Rotating inner half of a mower's hub-motor casing. It turns on the fixed axle and keeps mud from motor and gears. Datum: its inner end face, on the axle's line; z runs outward (mm).
- Shaft seal 22 across and 7 wide, from z 0.
- Ball bearing 28 across and 8 wide, from z 7.5; radial load up to 260 N.
- The stationary motor inside reaches radius 31.4, from z 26 on.
- The casing's cover, 102 across, meets it at z 59 with six M3 screws on radius 47.3. The joint is sealed. The cover's 80 mm bore holds a ring gear that starts at z 60.2 and must not creep out.
- The wheel's back plate leaves a hole of radius 36.5 at z 35 to 38.
- 57 rpm, outdoors, hosed.
- Needed: 120,000 a year.

Bearing, seal and cover must share one axis, and the wall has to fit between motor and wheel: 36.5 less 31.4 leaves 5.1 mm for metal and two gaps. A wall of about 2.8 in die-cast aluminium A380 does it, with at least 0.7 mm free on each side. Plastic that thin would let the bearing tilt.

The casting comes nearly to shape. Only the seats are bored and the rim for the cover turned, all in one clamping. The seats are 22 for the seal and 27.99 for the bearing, whose outer ring is thus 0.01 tight. The inside tapers by about a degree so that the core draws out. Eight ribs stiffen the cone at the nose, where the bearing's load enters.

The flange is 102 across, like the cover, with six threaded holes. A groove 2 wide and 1.15 deep takes an O-ring of 1.5, squeezed by 23 %. Inside it a rim stands 1.2 proud. It ends against the ring gear, which then can't move. It also centres the cover's bore. Left as cast, 79.8 across at its foot and 79.6 at its end, it would let the 80 bore sit 0.1 mm or more off the axis. So it is cast with 0.3 mm to spare all round its outside, and turned straight to 79.97 across in the clamping that bores the seats, which leaves 0.015 mm all round in the bore. The lead-in at the bore's mouth takes 0.4 of the rim's height; the other 0.8 centres the cover, and the flange keeps it square. Paint protects the outside.

CAD program (CadQuery, mm):

```python
"""Drum. z runs outward, but counts from the mower's middle: the inner end face, the brief's z 0, lies at z 113 here."""

import math
import cadquery as cq


def tan(degrees):
    return math.tan(math.radians(degrees))


def polar(radius, degrees):
    return radius * math.cos(math.radians(degrees)), radius * math.sin(math.radians(degrees))


LEAD_IN = 0.4  # at the mouth of each machined seat
DRUM_R, DRUM_NOSE, DRUM_JOINT, DRUM_FLANGE = 35, 113, 172, 51
DRUM_SCREWS = [polar(47.3, 60 * k) for k in range(6)]
BEARING_6001 = (12, 28, 8, 17.1)  # bore, outside, width, inner ring
WHEEL_BEARINGS = (120.5, 185)
BIG_SEAT = BEARING_6001[1] / 2 - 0.005  # radius; the outer ring is 0.01 tight
DRUM_RIM = 39.985  # radius, turned in one clamping with the seats; it centres the cover's 80 bore


def circles(*radii):
    """Picks the circular edges of the given radii."""
    return lambda e: e.geomType() == "CIRCLE" and any(abs(e.radius() - r) < 1e-3 for r in radii)


joint, seat = DRUM_JOINT, WHEEL_BEARINGS[0]

# (r, z), with the lead-ins of the bore and the bearing seat
profile = [
    (11 + LEAD_IN, DRUM_NOSE),
    (18.5, DRUM_NOSE),
    (19, 116),
    (DRUM_R - 0.3, 124),
    (DRUM_R + 0.6, joint - 5),
    (DRUM_FLANGE - 0.2, joint - 5),
    (DRUM_FLANGE, joint),
    (43, joint),
    (43, joint - 1.15),
    (41, joint - 1.15),
    (41, joint),
    (DRUM_RIM, joint),
    (DRUM_RIM, joint + 1.2),
    (37.8, joint + 1.2),
    (37.6, joint - 1),
    (32.9, joint - 1),
    (31.9, 126.3),
    (20, 120.2),
    (17.2, 120.2),
    (16.8, seat + 8),
    (BIG_SEAT + LEAD_IN, seat + 8),
    (BIG_SEAT, seat + 8 - LEAD_IN),
    (BIG_SEAT, seat),
    (11, seat),
    (11, DRUM_NOSE + LEAD_IN),
]
drum = (
    cq.Workplane("XZ")
    .polyline(profile)
    .close()
    .revolve(360, (0, 0, 0), (0, 1, 0))
)
drum = drum.edges().filter(circles(DRUM_R - 0.3)).fillet(3)
drum = drum.edges().filter(circles(DRUM_R + 0.6, 32.9, 31.9, 20, 17.2)).fillet(1)

# ribs behind the nose, 2.4 thick at z 124 and drafted 2 degrees a side toward the nose
tip = 1.2 - (124 - DRUM_NOSE) * tan(2)
section = (
    cq.Workplane("YZ")
    .polyline([(-tip, DRUM_NOSE), (tip, DRUM_NOSE), (1.2, 124), (-1.2, 124)])
    .close()
    .extrude(40)
)
rib = (
    cq.Workplane("XZ")
    .polyline([(17, 114.5), (24, 114.5), (31, 123), (17, 118)])
    .close()
    .extrude(2, both=True)
    .intersect(section)
)
for k in range(8):
    drum = drum.union(rib.rotate((0, 0, 0), (0, 0, 1), 45 * k))

screws = (
    cq.Workplane("XY", origin=(0, 0, joint - 6))
    .pushPoints(DRUM_SCREWS)
    .circle(3 / 2)
    .extrude(7)
)
drum = drum.cut(screws)

result = drum
```
